A laboratory machine stands on a steel cabinet, and this part is the cabinet's inside floor, which carries up to 40 kg of boxed consumables. Measured from the cabinet's front left corner, it lies on two rails 30 mm wide, centred at y = 35 and 743.8, and on two end rails centred at x = 16.2 and 1,483.8, all level on top. Corner uprights of 45 x 60 mm fill x = 1.2 to 46.2 and y = 20 to 80, and the matching places in the other corners. Side sheets stand at x = 1.2 and 1,498.8, the back sheet at y = 758.8, and the closed doors need the space in front of y = 20. Two more uprights of 45 x 60 mm are welded on top, centred at x = 993.7, y = 50 and 728.8. A few millimetres of sag do no harm. We need 120 a year.

The floor has to fill the cabinet between four uprights, take two more on its face and carry 40 kg of boxes. I make it from 1.2 mm DC01, which welds readily to the rails and uprights and is coated with them.

It is a flat blank of 1,495.6 x 736.8 mm, with a notch of 45 x 60 mm at each corner for the uprights. The laser cuts notches and outline in one pass, so it needs no tool and no bend. Flat edges also let it lie on all four rails.

A floor of 1,497.6 x 738.8 mm would have no play at the uprights or at the side and back sheets. A welded frame is easily 1 mm out, and such a floor then won't go down between its uprights. So the outline comes in by 1 mm on all four sides, with the notches kept at 45 x 60 mm; that leaves 1 mm at each upright and sheet. The two uprights on its face overhang its edge by 1 mm, and are welded to it on their other three sides.

The front and back rails leave 679 mm free between them. A sheet this thin carries little in bending over that distance; it hangs from its welded edges and sags. For boxes that is acceptable, but the sag under 40 kg has to be tested. A stiffener underneath would be the first thing to add.

CAD program (CadQuery, mm):

```python
"""Cabinet floor."""

import cadquery as cq

SKIN = 1.2
CAB_W = 1500
CAB_D = 760
CAB_FACE = 20
UPRIGHT_W = 45
UPRIGHT_D = 60
STILE = SKIN + UPRIGHT_W
PLAY = 1  # at each upright and sheet, as a welded frame is easily so much out


def block(x0, x1, y0, y1, z0, z1):
    return cq.Workplane("XY").box(x1 - x0, y1 - y0, z1 - z0, centered=False).translate((x0, y0, z0))


panel = block(STILE + PLAY, CAB_W - STILE - PLAY, CAB_FACE + PLAY, CAB_D - SKIN - PLAY, 0, SKIN).union(
    block(SKIN + PLAY, CAB_W - SKIN - PLAY, CAB_FACE + UPRIGHT_D + PLAY, CAB_D - SKIN - UPRIGHT_D - PLAY, 0, SKIN)
)

result = panel
```
